- Passes a torsion spring's torque (up to 28.4 N m) to a swinging arm, and presses a polymer brake pad on a drum.
- Datum: pivot axis and the arm's deck under the shoe. Angles anticlockwise seen from above the deck.
- Spring: 6.35 mm wire, 52 mm mean diameter. Its cut end pushes at 180°, wire centre 4.7 mm up; the wire runs from there toward smaller angles and climbs 7 mm a turn. At 90° it pushes outward. Both forces are 1,090 N. The coil's radius grows 0.5 mm.
- Arm: a tab bears at radius 25, 192°, on a face leaning 35° from the radius. The hub inside has radius 18.5.
- Drum: radius 34.6. The pad is moulded on the outside and needs about 2.5 mm, and must not creep off.
- 100 °C; 30,000 a year.

The wire's end would creep into a plastic shoe, so this is steel, and the curved channel with its sloping end is a shape for pressing and sintering.

The shoe runs from 62° to the tab's face, between radii of 20 and 32 mm, and is 11 mm high. The wire lies on a 1.5 mm floor. Its end meets a nose 7.3 mm high, low enough for the second coil to pass over. The outer wall takes the coil's push at 90°.

The two pushes bend the shoe's middle. An inner wall, 1.6 mm thick and as high as the nose, closes the section into a channel; I estimate 220 MPa there against a yield near 280, to be tested. Equal heights also let one punch level serve both.

Three dovetail grooves, 6 mm wide and 0.8 mm deep, run along the pressing direction and hold the pad. The edge by the tab's root is chamfered to clear its radius.

The model, in OpenSCAD:

```openscad
// Damper shoe. The wire's tip bears on the nose, and the coil on the wall a quarter turn behind it.

$fn = 96;

WIRE = 6.35;
COIL_R = 26;
GROWTH = 0.5; // the coil's radius grows so much at full lift
SHOE_R = 32;
SHOE_INNER_R = 20;
SHOE_H = 11;
SHOE_FLOOR = 1.5;
NOSE_H = 7.3; // the second coil passes over the nose
SHOE_RIB = 1.6; // the inner wall of the wire's channel ties nose to tail, and clears the free spring
// degrees round the pivot
SHOE_TAIL = 62;
TIP = 180;
SHOE_NOSE = 192;
TAB_WIDTH = 26;
RAMP_R = 25;
WEDGE = 35;
KEYS = [90, 135, 180];
KEY_W = 6;
KEY_H = 0.8;

function polar(r, angle) = r * [cos(angle), sin(angle)];

function arc(r, from, to) =
    let (steps = ceil(abs(to - from)))
    [for (i = [0:steps]) polar(r, from + (to - from) * i / steps)];

// Moves a tool from the origin to the ramp, with its x axis along the ramp.
module on_ramp() {
    rotate(SHOE_NOSE)
        translate([RAMP_R, 0])
            rotate(WEDGE)
                children();
}

// A piece of a ring between two radii and two angles.
module sector(r0, r1, a0, a1) {
    polygon(concat(arc(r1, a0, a1), arc(r0, a1, a0)));
}

// Rounds the outer corners of a profile.
module rounded(r) {
    offset(r = r)
        offset(delta = -r)
            children();
}

// The key that ties the pad to the shoe.
module dovetail() {
    inner = SHOE_R - KEY_H;
    outer = SHOE_R + 1;
    wide = KEY_W / 2;
    rounded(0.4)
        polygon([[inner, wide], [inner, -wide], [outer, 0.8 - wide], [outer, wide - 0.8]]);
}

module profile() {
    difference() {
        rounded(0.6)
            difference() {
                sector(SHOE_INNER_R, SHOE_R, SHOE_TAIL, SHOE_NOSE + TAB_WIDTH);
                on_ramp()
                    translate([-15, 0])
                        square(30);
            }
        for (angle = KEYS)
            rotate(angle)
                dovetail();
    }
}

module room() {
    translate([0, -GROWTH])
        circle(r = COIL_R + WIRE / 2 + GROWTH, $fn = 360);
}

module channel() {
    rounded(1)
        sector(SHOE_INNER_R + SHOE_RIB, SHOE_R, SHOE_TAIL - 5, TIP);
}

difference() {
    linear_extrude(SHOE_H)
        profile();

    translate([0, 0, NOSE_H])
        linear_extrude(SHOE_H)
            room();

    translate([0, 0, SHOE_FLOOR])
        linear_extrude(SHOE_H)
            intersection() {
                channel();
                room();
            }

    // Clears the root of the tab
    on_ramp()
        rotate([45, 0, 0])
            cube([20, 1, 1], center = true);
}
```
